One side of a carriage must move outward to take up its wheels' play inside a beam. Design that moving side, 500 a year. Datum: carriage centre; x outward, y along, z up.

- Four wheels, 19 mm across and 6.5 mm wide, on 625 bearings, with 5 mm shoulder screws (3 mm of shoulder beyond the bearing, then 7 mm of M4). Raceways lie at 45°, 18.7 mm from centre; wheel middles sit 11.5 mm along them, outward. Upper wheels at y ±11.5, lower at ±34.5. Ribs beside the raceways reach in to 18.2 mm.
- Worst load: 494 N on each lower wheel with 177 N on each upper; with the load reversed, 317 N on each upper wheel alone.
- The carriage body gives a recess 98 mm long with two 1:4 ramps at y ±30, 8 mm long, rising from x -1.5 to 0.5 toward -y. Its ceiling is at z 9 as far as x 10, with pockets up to z 12 over the lower wheels, and open beyond.
- M4 screws come down at x 3.5, y ±5.5. From the -y end an M3 pulls at x 7.4, z -2.3 and an M4 pushes at x 6, z 6.6.
- Adjustment: 0.5 mm each way. The beam's roof is at z 14, and a belt runs below z -13.9.

Setting four wheels at once calls for one rigid piece that slides on the ramps. I mill it from 6061-T6 bar, ramps and clamping face in one set-up so that they stay true to each other, and anodise it.

It is 93 mm long in the 98 mm recess. Sliding 2.3 mm either way on 1:4 moves it 0.57 mm. The wheels push it inward with (988 + 354)/√2 = 949 N at worst, of which a quarter, 237 N, acts along the ramps before friction; the end screws and the clamp hold that.

The inner part ends at z 9 and is clamped up against the ceiling by two M4 threads 9 mm deep. Beyond x 10.6 it rises to z 13.2, which gives the upper wheels metal.

Each wheel has a well 20 mm across with an 8 mm boss that meets only the bearing's inner ring. A reamed pilot, 5.02 mm and 3.6 mm deep, centres the screw's shoulder. The outer slopes lie 17.6 mm from centre, 0.6 mm clear of the ribs.

The model, in CadQuery:

```python
"""Wheel carrier."""

import math
import cadquery as cq

LEAD = 0.3  # lead-in at the mouth of each tapped or reamed hole
PITCH = {3: 0.5, 4: 0.7, 5: 0.8, 6: 1.0, 8: 1.25}
CORE = {3: 2.5, 4: 3.3, 5: 4.2, 6: 5.0, 8: 6.8}
FIT = 0.02  # pin holes are reamed this much under to press, or over to slip
BEAM_SLOPE = 19.5  # centre line to each of the cavity's four 45 degree slopes
STRIP_T = 0.8
RACE = BEAM_SLOPE - STRIP_T
RIB_LIP = 0.5
BELT_W = 20
BODY_SIDE, BODY_TOP, BODY_BOTTOM, BODY_SLOPE = 22.4, 13.2, -12.3, RACE - RIB_LIP - 0.6
LEDGE = 9  # the carrier is clamped up against this face
CARRIER_L, CARRIER_GAP = 93, 0.6  # 2.3 of travel each way moves the carrier nearly 0.6 in or out
RAMP_L = 8
RAMP_RISE = 2
RAMP_FOOT = -1.5
RAMP_BACK = 4
RAMP_YS = (30, -30)
DRAW_SCREW = (7.4, -2.3)
DRAW_THREAD = 7.6
CARRIER_SCREWS = [(3.5, y) for y in (5.5, -5.5)]
CARRIER_THREAD = 9
WHEEL_D = 19
WHEEL_OFFSET = 11.5
WHEEL_BEARING = (5, 16, 5)
TYRE_LIP_T = 1
TYRE_BACK = WHEEL_BEARING[2] / 2 + TYRE_LIP_T
WHEEL_YS = {1: (-11.5, 11.5), -1: (-34.5, 34.5)}  # upper and lower raceways
WHEEL_PRELOAD = 0.005  # set so that each wheel just turns with the carriage
WHEEL_AXLE = RACE - WHEEL_D / 2 + WHEEL_PRELOAD
WELL_D, WELL_MOUTH, WELL_FLOOR, WELL_BOSS_D = WHEEL_D + 1, 14, TYRE_BACK + 0.5, 8  # the inner ring is clamped on the boss
WELL_DEPTH = BODY_SLOPE - WHEEL_OFFSET + WELL_FLOOR
PIN_PILOT = 3.6
PIN_HOLES = {(-1, 1): 11.1, (-1, -1): 11.1, (1, -1): 11.1, (1, 1): 15}  # by side and level; the last runs out at the carrier's step
ROOT2 = math.sqrt(2)


def tapped(body, face, size, depth, lead=LEAD, points=((0, 0),)):
    """A thread to that depth, its core hole three pitches deeper."""
    body = reamed(body, face, size, depth, lead, points)
    return body.copyWorkplane(face).pushPoints(points).hole(CORE[size], depth + 3 * PITCH[size])


def reamed(body, face, d, depth, lead=LEAD, points=((0, 0),)):
    places = body.copyWorkplane(face).pushPoints(points)
    if lead:
        return places.cskHole(d, d + 2 * lead, 90, depth)
    return places.hole(d, depth)


def rounded(corners, height):
    """A prism through corners (x, y, radius), that high each way."""
    prism = cq.Workplane("XY").polyline([c[:2] for c in corners]).close().extrude(height, both=True)
    for radius in sorted({c[2] for c in corners} - {0}):
        places = [(x, y) for x, y, r in corners if r == radius]
        prism = (
            prism.edges("|Z")
            .filter(lambda e: any(math.dist((e.Center().x, e.Center().y), p) < 1e-4 for p in places))
            .fillet(radius)
        )
    return prism


def wheel_plane(side, level, y):
    """At the middle of a wheel, z along its pin toward the face that the pin enters."""
    normal = cq.Vector(side, 0, level).normalized()
    along = cq.Vector(side, 0, -level).normalized()
    origin = normal * WHEEL_AXLE + along * WHEEL_OFFSET + cq.Vector(0, y, 0)
    return cq.Plane(origin=origin, xDir=normal, normal=along)


def wheel_wells(body, side):
    """Four wells, each sunk along its wheel's pin, with a mouth toward the raceway and a boss for the bearing."""
    for level, ys in WHEEL_YS.items():
        for y in ys:
            wheel = cq.Workplane(wheel_plane(side, level, y))
            floor = wheel.workplane(offset=-WELL_FLOOR)
            seat = wheel.workplane(offset=-WHEEL_BEARING[2] / 2)
            well = cq.Workplane(floor.plane).circle(WELL_D / 2).extrude(WELL_DEPTH + 1)
            mouth = (
                cq.Workplane(floor.plane)
                .moveTo(WELL_D / 2, 0)
                .rect(WELL_D, WELL_MOUTH)
                .extrude(WELL_DEPTH + 1)
            )
            boss = cq.Workplane(floor.plane).circle(WELL_BOSS_D / 2).extrude(WELL_FLOOR - WHEEL_BEARING[2] / 2)
            body = body.cut(well.union(mouth)).union(boss)
            body = reamed(body, seat, WHEEL_BEARING[0] + FIT, PIN_PILOT)
            body = tapped(body, seat, 4, PIN_HOLES[side, level], lead=0)
    return body


def carriage_flank(side):
    """(x, z) round one side of the carriage's octagon, from the bottom up."""
    slope = BODY_SLOPE * ROOT2
    return [(side * x, z) for x, z in [(slope + BODY_BOTTOM, BODY_BOTTOM), (BODY_SIDE, BODY_SIDE - slope), (BODY_SIDE, slope - BODY_SIDE), (slope - BODY_TOP, BODY_TOP)]]


def carrier_outline():
    """Corners (x, y, radius) of the carrier in plan; its ramps lie on the body's."""
    foot, slip = RAMP_FOOT + CARRIER_GAP, CARRIER_GAP * RAMP_L / RAMP_RISE
    back = foot + RAMP_RISE
    first, second = ([(foot, y - slip + RAMP_L / 2, 0), (back, y - slip - RAMP_L / 2, 0)] for y in RAMP_YS)
    start, end = first[0][1], first[1][1]
    boss = [(back, end - RAMP_BACK, 5.5), (foot, end - 2 * RAMP_BACK, 0)]  # wall for the clamping screws
    ramps = [(back, start + RAMP_BACK, 5.5), *first, *boss, *second]
    return [(BODY_SIDE, CARRIER_L / 2, 0), (back, CARRIER_L / 2, 0), *ramps, (back, -CARRIER_L / 2, 0), (BODY_SIDE, -CARRIER_L / 2, 0)]


step = BELT_W / 2 + CARRIER_GAP
part = (
    cq.Workplane("XZ")
    .polyline([*carriage_flank(1), (step, BODY_TOP), (step, LEDGE), (RAMP_FOOT, LEDGE), (RAMP_FOOT, BODY_BOTTOM)])
    .close()
    .extrude(CARRIER_L / 2, both=True)
    .intersect(rounded(carrier_outline(), BODY_TOP))
)
part = tapped(part, cq.Workplane("XY", origin=(0, 0, LEDGE)), 4, CARRIER_THREAD, points=CARRIER_SCREWS)
part = tapped(part, cq.Workplane("XZ", origin=(0, -CARRIER_L / 2, 0)), 3, DRAW_THREAD, points=[DRAW_SCREW])
part = wheel_wells(part, 1)

result = part
```
